The frame is a toaster oven's whole visible front, and carries its door and controls. Datum: x from the left side, y back from the front, z up from the counter; mm.

- Cover: 0.6 sheet, 390 wide, z 30–208, overlaps the frame's edge.
- Chamber walls: inner faces x 26 and 300; 3.2 rivets 3.5 inside them, z 81 and 160.
- Base: M3 screw from below, x 326, y 14.5.
- Door: 284 wide, centred x 163, on 3 mm pins at y 6, z 35.5. Shut, it leans back 10° and reaches 4 behind the pins' plane. Opens 95°.
- Door stay: passes x 301–308.5, z 48.5–80.
- Buffers: 3.5 holes, x 133 and 193, z 200.
- Controls: x 347, z 74 and 135; 6 mm shafts, M4 screws 28 apart, heads 3.1 high, knobs 38. Scales span 315° and 305°.
- Lamp: 16 × 6.6 hole, x 347, z 173.
- Crumb tray, 270 wide, and rack, 270.5 wide, both centred x 163, come out through the mouth: the tray just above z 46, the rack at z 93–99.
- Wiped daily; 300,000 yearly.

One drawn shell of 0.6 mm stainless 430 leaves no seams for grease. It is blanked, drawn, restruck, then trimmed, pierced and brushed; holes made earlier would stretch.

The face is an arc of 430 mm radius that curves back toward the top, so it follows the leaning door. The door's seat is sunk 4.7 mm behind the pins' plane, 0.7 mm clear of the door's rear. It is 292.4 mm wide, 4.2 mm more than the door on each side. The mouth is 272 mm wide, and four round lugs on its edges take the rivets.

The edges run 19 mm back, so the cover can lap them. The control panel is sunk 1.5 mm. Around each shaft lies a well 3.5 mm deep, which hides the 3.1 mm screw heads under the knob. The scales are coined 0.15 mm deep, as print would wear off under the cloth. Arcs and dots alone would show neither off, stay-on, minutes nor degrees, and a user might leave the oven on. So words and figures 2 mm high stand outside the dots, coined as deep. The flat panel has 5 mm free there at the sides, and three signs take 4.2 mm. OFF stands only on the time dial, as the timer is what switches the oven off.

The heat dial reads 200–450 °F over its 305°, with a dot for every 50 °F, 61° apart. The controls' designer is asked for a thermostat that keeps to these steps, and must confirm it before the tools are made, as coined figures can't be moved.

CAD program (CadQuery, mm):

```python
"""Front frame."""

import math
import cadquery as cq

WIDTH = 390
BOTTOM = 30
TOP = 208
T = 0.6
TOP_R, BOTTOM_R, EDGE_R = 15, 8, 6
FACE_R, FACE_Z = 430, 34  # the front is an arc that stands upright at FACE_Z
SEAM, LAP = 12, 7  # the cover begins SEAM behind the face and laps the frame's rim
CLEAR = 3.4
RIVET_HOLE = 3.3
MID_X = 163
MOUTH_W, MOUTH_Z, LUG_X, LUG_Z, LUG_R = 272, (46, 185), 133.5, (81, 160), 3.8
PANEL_X, PANEL_W, PANEL_Z, PANEL_SUNK = 347, 62, (42.5, 187), 1.5
DIAL_Z, LENS_Z, LENS_HOLE = (135, 74), 173, (16, 6.6, 1.5)
KNOB_D = 38
WELL = 3.5
SCALE_R = 23
HEAT_MARKS = (0, 61, 122, 183, 244, 305)  # degrees clockwise from the left
HEAT_WORDS = ("200", "250", "300", "350", "400", "450 F")
TIME_MARKS = (-45, 0, 18, 27, 36, 45, 54, 63, 90, 180, 270)
TIME_WORDS = ("STAY ON", "OFF", "2", "3", "4", "5", "6", "7", "10", "20", "30 MIN")
SIGN_W, SIGN_H, SIGN_GAP, SIGN_LINE = 1.2, 2, 0.3, 0.25
# each sign's strokes run through the keys of a keypad that has 7 at its top left and 3 at its bottom right
STROKES = {
    " ": "", "0": "79317", "1": "82", "2": "796413", "3": "7931 46", "4": "746 93", "5": "974631", "6": "971364", "7": "793",
    "A": "1793 46", "F": "971 46", "I": "82", "M": "17593", "N": "1739", "O": "79317", "S": "974631", "T": "79 82", "Y": "759 52",
}
CONTROL_PITCH = 28
PIVOT_Y = 6
PIVOT_Z = 35.5
LEAN = 10
DOOR_W, DOOR_GAP, PLAY, SEAT = 284, 4.2, 0.2, 4.7
RECESS_W = DOOR_W + 2 * DOOR_GAP
PIN_D = 3
BUMPER_X, BUMPER_Z = 30, 167.5
LINK_T = 1.2
LINK_X = MID_X + DOOR_W / 2 + PLAY + LINK_T / 2
LINK_SLOT = (LINK_X - 4.8, LINK_X + 2.7, 48.5, 80)  # x and z of the slot for the door stay, here called the link: its joint with the door passes at both ends of the door's side play


def on_panel(z):
    """A place on the sunk control panel, with z pointing out of it."""
    tilt = 90 - math.degrees(math.asin((z - FACE_Z) / FACE_R))
    return cq.Location((PANEL_X, FACE_R, FACE_Z), (1, 0, 0), tilt) * cq.Location((0, 0, FACE_R - PANEL_SUNK))


def on_seat(x, z):
    """A place on the door's seat, with z pointing out of it."""
    lean = math.radians(LEAN)
    y = PIVOT_Y + (z - PIVOT_Z) * math.tan(lean) + SEAT / math.cos(lean)
    return cq.Location((x, y, z), (1, 0, 0), 90 - LEAN)


DOOR = cq.Location((MID_X, PIVOT_Y, PIVOT_Z), (1, 0, 0), -LEAN)
DIALS = [on_panel(z) for z in DIAL_Z]
CONTROLS = [dial * cq.Location((0, 0, -WELL - T)) for dial in DIALS]
PIVOTS = [DOOR * cq.Location((s * (RECESS_W / 2 + T), 0, 0), (0, 1, 0), s * 90) for s in (-1, 1)]
BUMPERS = [DOOR * cq.Location((s * BUMPER_X, SEAT, BUMPER_Z), (1, 0, 0), 90) for s in (-1, 1)]
FRAME_RIVETS = [on_seat(MID_X + s * LUG_X, z) for s in (-1, 1) for z in LUG_Z]
SILL_SCREW = cq.Location((326, 14.5, BOTTOM))
CONTROL_SCREWS = [dial * cq.Location((s * CONTROL_PITCH / 2, 0, -WELL)) for dial in DIALS for s in (-1, 1)]


def holes(places, d):
    """Holes through the sheet at each place."""
    return cq.Workplane("XY").pushPoints(places).cylinder(5, d / 2, combine=False)


def rounded(width, height, r):
    return cq.Sketch().rect(width, height).vertices().fillet(r)


def mound(width, height, slope, r, d=0):
    """A round drawn shape on z = 0, by the sizes of its top; d gives the same shape a sheet's thickness further out."""
    grow = 2 * d * math.tan(math.radians(45 - slope / 2)) + 2 * (height + 1) * math.tan(math.radians(slope))
    return (
        cq.Workplane("XY", origin=(0, 0, d - 1))
        .circle((width + grow) / 2)
        .extrude(height + 1, taper=slope)
        .faces(">Z")
        .edges()
        .fillet(r + d)
    )


def behind_face(sunk=0, back=0):
    """All that lies behind the curved front."""
    return cq.Workplane("YZ", origin=(-WIDTH / 2, FACE_R + back, FACE_Z)).circle(FACE_R - sunk).extrude(2 * WIDTH)


def body_outline(inset):
    return (
        cq.Sketch()
        .rect(WIDTH - 2 * (T + inset), TOP - T - BOTTOM - 2 * inset)
        .vertices(">Y")
        .fillet(TOP_R - T - inset)
        .reset()
        .vertices("<Y")
        .fillet(BOTTOM_R - inset)
        .reset()
    )


def cut_rounded(form, hollow, r):
    """Cut the hollow into the form and round its rim, the edges that lie on the skins of both."""
    skins = hollow.Shells() + form.val().Shells()

    def on_rim(edge):
        middle = cq.Vertex.makeVertex(*edge.positionAt(0.5).toTuple())
        return all(middle.distance(skin) < 0.005 for skin in skins)

    return form.cut(hollow).edges().filter(on_rim).fillet(r)


def frame_form(d):
    """The front frame as a solid, d under its outer face."""
    panel = (
        cq.Workplane("XZ", origin=(PANEL_X, -10, sum(PANEL_Z) / 2))
        .placeSketch(rounded(PANEL_W + 2 + 0.8 * d, PANEL_Z[1] - PANEL_Z[0] + 2 + 0.8 * d, 7 + 0.4 * d))
        .extrude(-60)
        .cut(behind_face(PANEL_SUNK + d))
    )
    # the sunk face is the largest of the curved ones
    panel = panel.faces("%CYLINDER").sort(lambda f: f.Area())[-1].edges().chamfer(2.5)
    panel = panel.faces("%CYLINDER").sort(lambda f: f.Area())[-1].edges().fillet(1 + d)

    recess = (
        cq.Workplane(cq.Plane(DOOR * cq.Location((0, SEAT - 20, -20))))
        .placeSketch(rounded(RECESS_W + 2 * d, 40 + 2 * d, 1.5 + d))
        .extrude(220)
    )
    well = mound(KNOB_D, WELL, 30, 1, d).val()
    wells = [well.moved(dial * cq.Location((0, 0, 0), (1, 0, 0), 180)) for dial in DIALS]

    form = (
        cq.Workplane("XZ", origin=(WIDTH / 2, -10, (TOP - T + BOTTOM) / 2))
        .placeSketch(body_outline(d))
        .extrude(-90)
        .intersect(behind_face(d))
        .faces("<Y")
        .edges()
        .fillet(EDGE_R - d)
    )
    for hollow, r in ((recess.val(), 2.5), (panel.val(), 2), *((well, 1.8) for well in wells)):
        form = cut_rounded(form, hollow, r - d)
    return form


def on_scale(r, angle):
    """A point of a dial, by its radius and the degrees clockwise from the left."""
    a = math.radians(angle)
    return (-r * math.cos(a), r * math.sin(a))


def word(dial, angle, text):
    """The strokes of an upright word or figure outside a dial's dot, as bars through the panel's face."""
    a = math.radians(angle)
    step = SIGN_W + SIGN_GAP
    width = len(text) * step - SIGN_GAP
    # far enough out for the whole word to clear the dots by 0.4
    x, y = on_scale(SCALE_R + 1.4 + (width * abs(math.cos(a)) + SIGN_H * abs(math.sin(a))) / 2, angle)
    bars = []
    for k, sign in enumerate(text):
        middle = x + (SIGN_W - width) / 2 + k * step
        for stroke in STROKES[sign].split():
            keys = [int(key) - 1 for key in stroke]
            points = [(middle + (n % 3 - 1) * (SIGN_W - SIGN_LINE) / 2, y + (n // 3 - 1) * (SIGN_H - SIGN_LINE) / 2) for n in keys]
            for (x0, y0), (x1, y1) in zip(points, points[1:]):
                length = math.hypot(x1 - x0, y1 - y0) + SIGN_LINE
                turn = math.degrees(math.atan2(y1 - y0, x1 - x0))
                bar = cq.Solid.makeBox(length, SIGN_LINE, 2.4, cq.Vector(-length / 2, -SIGN_LINE / 2, -1.2))
                bars.append(bar.moved(dial * cq.Location(((x0 + x1) / 2, (y0 + y1) / 2, 0), (0, 0, 1), turn)))
    return bars


def scales():
    """The arcs, dots, words and figures of both dials, coined 0.15 deep."""
    marks = cq.Workplane("XY")
    inner, outer = SCALE_R - 0.25, SCALE_R + 0.25
    for dial, angles, words in zip(DIALS, (HEAT_MARKS, TIME_MARKS), (HEAT_WORDS, TIME_WORDS)):
        first, last = angles[0], angles[-1]
        middle = (first + last) / 2
        arc = (
            cq.Workplane(cq.Plane(dial))
            .moveTo(*on_scale(inner, first))
            .threePointArc(on_scale(inner, middle), on_scale(inner, last))
            .lineTo(*on_scale(outer, last))
            .threePointArc(on_scale(outer, middle), on_scale(outer, first))
            .close()
            .extrude(1.2, both=True)
        )
        dots = (
            cq.Workplane(cq.Plane(dial))
            .pushPoints([on_scale(SCALE_R + 0.3, a) for a in angles])
            .circle(0.7)
            .extrude(1.2, both=True)
        )
        marks = marks.add(arc.union(dots).vals())
        for angle, text in zip(angles, words):
            marks = marks.add(word(dial, angle, text))
    return marks.combine().cut(behind_face(PANEL_SUNK + 0.15))


def frame_windows():
    """The chamber's mouth with its four rivet lugs, and the link's slot."""
    mid_z = sum(MOUTH_Z) / 2
    mouth = (
        cq.Sketch()
        .rect(MOUTH_W, MOUTH_Z[1] - MOUTH_Z[0])
        .push([(s * LUG_X, z - mid_z) for s in (-1, 1) for z in LUG_Z])
        .circle(LUG_R, mode="s")
        .reset()
        .vertices("(<X or >X) and (not <Y)")
        .fillet(4)
        .reset()
    )
    x0, x1, z0, z1 = LINK_SLOT
    slot = (
        cq.Workplane("XZ", origin=((x0 + x1) / 2, 0, (z0 + z1) / 2))
        .placeSketch(rounded(x1 - x0, z1 - z0, 0.6))
        .extrude(-45)
    )
    return cq.Workplane("XZ", origin=(MID_X, 0, mid_z)).placeSketch(mouth).extrude(-45).union(slot)


FRAME_HOLES = [(FRAME_RIVETS, RIVET_HOLE), ([SILL_SCREW], CLEAR), (BUMPERS, 3.5), (CONTROL_SCREWS, 4.3), (CONTROLS, 10), (PIVOTS, PIN_D + PLAY)]

lens_hole = cq.Workplane(cq.Plane(on_panel(LENS_Z))).placeSketch(rounded(*LENS_HOLE)).extrude(2, both=True)

frame = (
    frame_form(0)
    .cut(scales())
    .cut(frame_form(T))
    .cut(behind_face(0, SEAM + LAP))
    .cut(frame_windows())
    .cut(lens_hole)
)
for places, d in FRAME_HOLES:
    frame = frame.cut(holes(places, d))

result = frame
```
